The driven rear axle of a tow tractor has a gear case in the middle and a tube on each side. This part joins one tube to the case.

Interfaces, from the case's machined side face:
- Case: 88 mm locating bore, free for 12 mm inward; eight M12 threads on a 130 mm circle.
- Tube: 80 mm outside, 60 mm bore for the first 16 mm. Its bevelled end stands 20 mm out and is welded on all round.
- A 40 mm splined half shaft turns inside and is drawn out through the part.

At full pull the joint carries 3.8 kN m of bending and 3.7 kN m of torque about the axle. It must hold oil with sealant on the face. Spray and salt outside. 120 a year.

The part has to centre two pieces on one axis and clamp one of them, so I turn it in one piece from S355, which welds well to the tube.

An 8 mm spigot, finished to 87.95 mm across, enters the case's bore and stops 4 mm short of its end. On the other side a 59.95 mm pilot, 15 mm long, enters the tube. It lines the tube up and backs the root of the weld. That weld pulls the flange out of flat and square, and a part turned to its finished sizes beforehand would have no metal left to true the sealed face and the spigot. So the program builds it as it goes to the weld: the flange is 1 mm thicker on the case's side, and the spigot 89.95 mm across. After welding, turn the face back by 1 mm and the spigot to 87.95 mm, true to the tube's axis. The 46 mm bore clears the shaft by 3 mm all round.

The finished flange is 164 mm across and 20 mm thick, with eight 13.5 mm holes. Bending loads the worst bolt with 4 × 3.8 / (8 × 0.13) = 15 kN. Torque needs 3.7 / 0.065 = 57 kN of grip. Grade 10.9 bolts at about 60 kN each give 8 × 60 × 0.15 = 72 kN, so their tightening torque has to be checked.

The part in FreeCAD (millimetres):

```python
"""Axle flange, as it goes to the weld. z = 0 is the middle of the axle, and z runs outward along the tube; the case's side face lies at z = 112."""

import math
import FreeCAD as App
import Part
from FreeCAD import Vector

CLEAR = {3: 3.4, 4: 4.5, 5: 5.5, 6: 6.6, 8: 9, 10: 11, 12: 13.5, 14: 15.5, 16: 17.5, 20: 22}


def circle(d, count, start=0):
    """Places on a bolt circle."""
    angles = [math.radians(start + k * 360 / count) for k in range(count)]
    return [Vector(d / 2 * math.cos(a), d / 2 * math.sin(a), 0) for a in angles]


ABUTMENT = {"30206": 56, "30208": 72, "32012": 88}      # bores in the case, by the number of the taper roller bearing beside them; this flange's spigot enters the 88 one
CASE_BOSS_Z = 112
FLANGE_PCD = 130
TUBE_SPIGOT_D = ABUTMENT["32012"]
TUBE_SOCKET = (60, 16)
TUBE_FLANGE_T = 20
WELD_STOCK = 1      # on the sealed face and all round the spigot, turned off after welding; 0 gives the finished flange


def profile(*steps):
    """The half section of a round piece about z, from steps (diameter, z) or (diameter, z, chamfer)."""
    points, corners = [Vector(step[0] / 2, 0, step[1]) for step in steps], []
    for k, (p, step) in enumerate(zip(points, steps)):
        if len(step) > 2:
            for q in (points[k - 1], points[(k + 1) % len(points)]):
                corners.append(p + (q - p).normalize() * step[2])
        else:
            corners.append(p)
    return Part.Face(Part.makePolygon(corners + corners[:1]))


def peg(d, z, places):
    """A cylinder between the limits z at each place."""
    return [Part.makeCylinder(d / 2, abs(z[1] - z[0]), p + Vector(0, 0, min(z))) for p in places]


face, joint, spigot = CASE_BOSS_Z + TUBE_FLANGE_T, CASE_BOSS_Z - WELD_STOCK, TUBE_SPIGOT_D - 0.05 + 2 * WELD_STOCK

# the chamfers beside the stock are deeper by as much, and so outlast the last turning
section = profile(
    (46, CASE_BOSS_Z - 8, 1),
    (spigot, CASE_BOSS_Z - 8, 1 + WELD_STOCK),
    (spigot, joint),
    (164, joint, 0.5 + WELD_STOCK),
    (164, face, 1),
    (TUBE_SOCKET[0] - 0.05, face),
    (TUBE_SOCKET[0] - 0.05, face + 15, 1),
    (46, face + 15, 1),
)
part = section.revolve(Vector(0, 0, 0), Vector(0, 0, 1), 360)
part = part.cut(peg(CLEAR[12], (joint, face), circle(FLANGE_PCD, 8, 22.5)))

result = part
Part.show(result)
```
